A turning fork on a warehouse robot needs a skin over its left side and rear corner, to keep hands off the slides.

- Datum: turning axis, underside of the fork's base; x outward to the left, y toward the open mouth, z up.
- Inside: a side plate with its outer face at x 297, y −302 to 385, up to z 232.
- Fixings, M4: upward at (268, −200) and (268, 240), seat at z 239; outward at y −160 and 368, z 42, seat at x 313.
- A separate rear panel ends at x 150 to 157.
- Fingers stand up to z 337, within x 234 and back to y −290. Cartons stand up to z 347 between them, so this area stays open above.
- The fork swings 90° each way; the nearest fixed edge is 516 from the axis.
- No load but a leaning hand. 300 a year.

This is a large, thin, curved skin at 300 a year: vacuum-formed ABS, 3 mm thick, on one cheap tool. The rim, both ends and the top opening are routed afterwards.

The swing sets the outside. At the mouth the lower edge stands 326 from the centreline and 390 ahead of the axis: 508 from the axis, 8 mm inside the fixed edge. The rear corner has an 85 mm radius.

The flank leans in 3° and would be floppy over its length, so two grooves run along it. The lower one, 3.5 deep, also brings the wall in to the two outward fixings. A groove would lock on an upright tool, so the tool leans.

The opening's edge lies at x 242, 8 mm outside the raised fingers. The inner edge stops at x 158, next to the rear panel, so either can come off alone. Screw holes are 6 mm for M4, to take up forming scatter.

CAD program (CadQuery, mm):

```python
"""Left shroud shell. Here the left side lies toward -x, and the underside of the fork's base at z = 336."""

import math
import cadquery as cq

WALL = 3
DRAFT = 3
LEAN = math.tan(math.radians(DRAFT))
BASE_BACK = -302
INNER_X, INNER_T, SLIDE_H, MIDDLE_T, SIDE_T = 215, 8, 28, 10, 8
MIDDLE_X = INNER_X + INNER_T + SLIDE_H
SIDE_X = MIDDLE_X + MIDDLE_T + SLIDE_H
SIDE_OUT = SIDE_X + SIDE_T
SHELL_X, SHELL_Z, SHELL_TOP, SHELL_MOUTH, SHELL_EDGE, SHELL_R = 323, 315, 578, 390, 16, 85
SHELL_SEAM, SHELL_RIDGE, SHELL_BACK, SHELL_CORNER, SHELL_VALLEY = 158, 184, -414, -366, 16
SHELL_OPENING, OPENING_R, SHELL_POST, SHELL_HOLE = 242, 20, 16, 6
SHELL_HEM, SHELL_STEP, GROOVE_DEPTHS, GROOVES = 3, 4, (3.5, 7), ((350, 367, 390, 404), (481, 498, 515, 529))  # two grooves run along each flank and fade out round its corner: lower edge, floor, upper edge
SHELL_BRACKET_Y = (-200, 240)
SHELL_SCREW_X = 268


def grid(xs, ys):
    return [(x, y) for x in xs for y in ys]


SHELL_POST_Z = SHELL_Z + (SHELL_X - GROOVE_DEPTHS[0] - WALL - SIDE_OUT - SHELL_POST) / LEAN - 4.2
SHELL_POSTS = grid((-160, 368), [SHELL_POST_Z])


def outline(points, z):
    """A closed outline at height z through corners (x, y) or (x, y, radius), from a sharp first corner."""
    path = cq.Workplane("XY", origin=(0, 0, z)).moveTo(*points[0][:2])
    for before, p, after in zip(points, points[1:], points[2:] + points[:1]):
        if len(p) > 2:
            corner = cq.Vector(*p[:2])
            back = (cq.Vector(*before[:2]) - corner).normalized()
            ahead = (cq.Vector(*after[:2]) - corner).normalized()
            reach = p[2] / math.tan(back.getAngle(ahead) / 2)
            start, end = corner + back * reach, corner + ahead * reach
            path = path.lineTo(start.x, start.y).tangentArcPoint((end.x, end.y), relative=False)
        else:
            path = path.lineTo(*p)
    return path.close().val()


def shell_plan(z, step, inset, s, spare):
    """A level section of a side shell's skin: a facet that dips toward the centre panel, a round corner and a straight flank. It runs on by spare past both ends."""
    d = inset + (z - SHELL_Z) * LEAN
    x, ridge = SHELL_X - d - step, SHELL_RIDGE - 8 + (z - SHELL_Z) * 0.04
    slope, dip = (SHELL_CORNER - SHELL_BACK) / (SHELL_X - SHELL_RIDGE), SHELL_VALLEY / (SHELL_RIDGE - SHELL_SEAM)
    back = SHELL_BACK + d * math.hypot(1, slope) + (ridge - SHELL_RIDGE) * slope
    inner, ridge = SHELL_SEAM - 6 - spare, ridge - inset * 0.1
    points = [(inner, back + (ridge - inner) * dip), (ridge, back, 22 - inset), (x, back + (x - ridge) * slope, SHELL_R - d), (x, SHELL_MOUTH + 10 + spare), (inner, SHELL_MOUTH + 10 + spare)]
    return [(s * p[0], *p[1:]) for p in points]


def shell_body(inset, s=1, spare=10):
    """A side shell's skin, whose flank steps in at two grooves."""
    bands, levels = (-SHELL_HEM, 0, SHELL_STEP), [(SHELL_Z - spare, -SHELL_HEM)]
    for (start, low, high, end), depth, below, above in zip(GROOVES, GROOVE_DEPTHS, bands, bands[1:]):
        levels += [(start - 0.2 * inset, below), (low - 0.2 * inset, depth), (high + 0.1 * inset, depth), (end + 0.1 * inset, above)]
    levels.append((SHELL_TOP - inset, SHELL_STEP))
    sections = [outline(shell_plan(z, step, inset, s, spare), z) for z, step in levels]
    return (
        cq.Workplane(obj=cq.Solid.makeLoft(sections, True).clean())
        .faces(">Z")
        .edges()
        .filter(lambda e: abs(e.Center().x) > SHELL_SEAM - 5 - spare and e.Center().y < SHELL_MOUTH)
        .fillet(SHELL_EDGE - inset)
    )


s = -1

side = shell_body(0, s).cut(shell_body(WALL, s))
side = side.intersect(
    cq.Workplane("XY", origin=(s * (SHELL_SEAM + 400) / 2, -500, SHELL_Z))
    .box(400 - SHELL_SEAM, SHELL_MOUTH + 500, 700 - SHELL_Z, centered=(True, False, False))
)

# the opening for the case
side = side.cut(
    cq.Workplane("XY", origin=(0, BASE_BACK + 400, SHELL_TOP))
    .box(2 * SHELL_OPENING, 800, 20)
    .edges("|Z")
    .fillet(OPENING_R)
)

side = side.cut(
    cq.Workplane("XY", origin=(0, 0, SHELL_TOP - 5))
    .pushPoints(grid([s * SHELL_SCREW_X], SHELL_BRACKET_Y))
    .circle(SHELL_HOLE / 2)
    .extrude(10)
)
side = side.cut(
    cq.Workplane("YZ", origin=(s * (SIDE_OUT + SHELL_POST - 5), 0, 0))
    .pushPoints(SHELL_POSTS)
    .circle(SHELL_HOLE / 2)
    .extrude(s * 20)
)

result = side
```
